A laboratory balance has an opening in its floor for weighing objects hung below. It stays closed most of the time and is opened by hand, without tools.

- Opening: round, in a floor 3 mm thick, 32.6 mm across at the underside and 32.1 mm at the top.
- The floor's underside is 14 mm above the bench.
- A weighing hook hangs over the middle and ends 2 mm above the floor's underside. Nothing may touch it.
- It must stay in when the balance is carried, come out with 10 to 20 N, and go back many times.
- Dust, splashes, wiping with 70% ethanol.
- 2,000 a year.

Something that snaps in and out of a plain hole by hand wants to be rubber. I use EPDM, which stands ethanol, pressed in a shut mould.

A 40 mm flange, 2 mm thick, closes the hole from below. Its disc lies wholly under the floor, so the hook keeps its 2 mm. The disc is soft, though, and a firm push on the tab can bulge it up to the hook. So the cap is pressed in by the flange's rim, and the manual must say so. A ring wall 2.1 to 2.2 mm thick rises through the hole and carries a bead 33.2 mm across just above the floor. The bead overlaps the hole's upper edge by 0.55 mm a side. It slopes both ways, so it pushes in and pulls out, and it also strips from the mould. The pull-out force is to be tested.

A tab 20 mm long and 5 mm deep on the underside gives the fingers a hold. It ends 7 mm above the bench.

CAD program (CadQuery, mm):

```python
"""Cap. Its bead is sloped on both sides, and it is pulled by the tab on its underside."""

import cadquery as cq

CAP_D = 32

r = CAP_D / 2
cap = (
    cq.Workplane("XZ")
    .polyline([(0, -2), (r + 3, -2), (r + 4, -1), (r + 4, 0), (r, 0), (r, 3), (r + 0.6, 3.9), (r + 0.6, 4.3), (r - 0.5, 6), (r - 2, 6), (r - 2.2, 0), (0, 0)])
    .close()
    .revolve(360, (0, 0, 0), (0, 1, 0))
)

tab = (
    cq.Workplane(cq.Plane(origin=(0, 0, -2), xDir=(1, 0, 0), normal=(0, 0, -1)))
    .placeSketch(cq.Sketch().rect(20, 3.5).vertices().fillet(1.5))
    .extrude(5, taper=2)
)

result = cap.union(tab)
```
